Two short pivots, one on each side, carry the tipping hood of a toy robot, so 400,000 are needed a year. Each goes in from outside through an ABS arm and must stay there without play while the hood swings 101° on its inner end. From the arm's outer face, the arm has a 1.98 mm hole 5.2 mm long. The hood's rib follows from 5.3 to 6.8 mm, with a 2.12 mm hole, and another moving piece passes at 7.2 mm. When a child pulls at the hood, each pivot bears up to 50 N across its inner end.

At 50 N, 0.85 mm beyond the arm, a 2 mm pin bends at 43 / 0.785 = 55 MPa. Plain steel takes that easily and a pin moulded on the ABS arm would not, so I have it cold-headed, which makes head and shank in one stroke with no waste.

The shank is 7 mm long. It passes right through the hood's rib and stops 0.2 mm before the piece beyond it. A 0.3 mm chamfer on the tip finds both holes as the pin is pressed in.

A head 3.2 mm across and 0.6 mm high sets the depth, so the press needs no stop. The shank is knurled under the head, where it bites into the arm, and plain at the tip, where the hood turns. Plain all along, it would have 0.02 mm of press in the arm, which is less than a moulded hole varies: in a hole 0.05 mm too wide it would sit 0.03 mm loose and could work its way out. So a straight knurl runs from 0.5 to 4.5 mm under the head, rolled up to 2.1 mm across the crests, which still bite by 0.07 mm in such a hole. Nickel plating keeps it from rusting in the hands of children.

CAD program (CadQuery, mm):

```python
"""Hood pin. The arm's outer face is z = 0: the head stands on it, and the shank points down (-z) into the arm."""

import math
import cadquery as cq

lead_in = 0.3  # chamfer at the mouth of a bore and on the point of a pin
thin_pin, thick_pin = 1.5, 2
hood_pin_length = 7
pin_head_d, pin_head_h = {thin_pin: 2.3, thick_pin: 3.2}, 0.6
knurl_z, knurl_d, knurl_count = (-0.5, -4.5), (2.1, 1.9), 24  # the straight knurl that bites into the arm: its ends, then across crests and grooves

d = thick_pin
length = hood_pin_length
head_d = pin_head_d[thick_pin]
head_h = pin_head_h
point = lead_in
knurl = [(knurl_d[k % 2] / 2 * math.cos(math.pi * k / knurl_count), knurl_d[k % 2] / 2 * math.sin(math.pi * k / knurl_count)) for k in range(2 * knurl_count)]

head = cq.Workplane("XY").circle(head_d / 2).extrude(head_h).faces(">Z").edges().fillet(0.3)
neck = cq.Workplane("XY").circle(d / 2).extrude(knurl_z[0])
grip = cq.Workplane("XY").workplane(offset=knurl_z[1]).polyline(knurl).close().extrude(knurl_z[0] - knurl_z[1])
# plain where the hood turns
tip = (
    cq.Workplane("XY")
    .workplane(offset=-length)
    .circle(d / 2)
    .extrude(length + knurl_z[1])
    .faces("<Z")
    .edges()
    .chamfer(point)
)

result = head.union(neck).union(grip).union(tip)
```
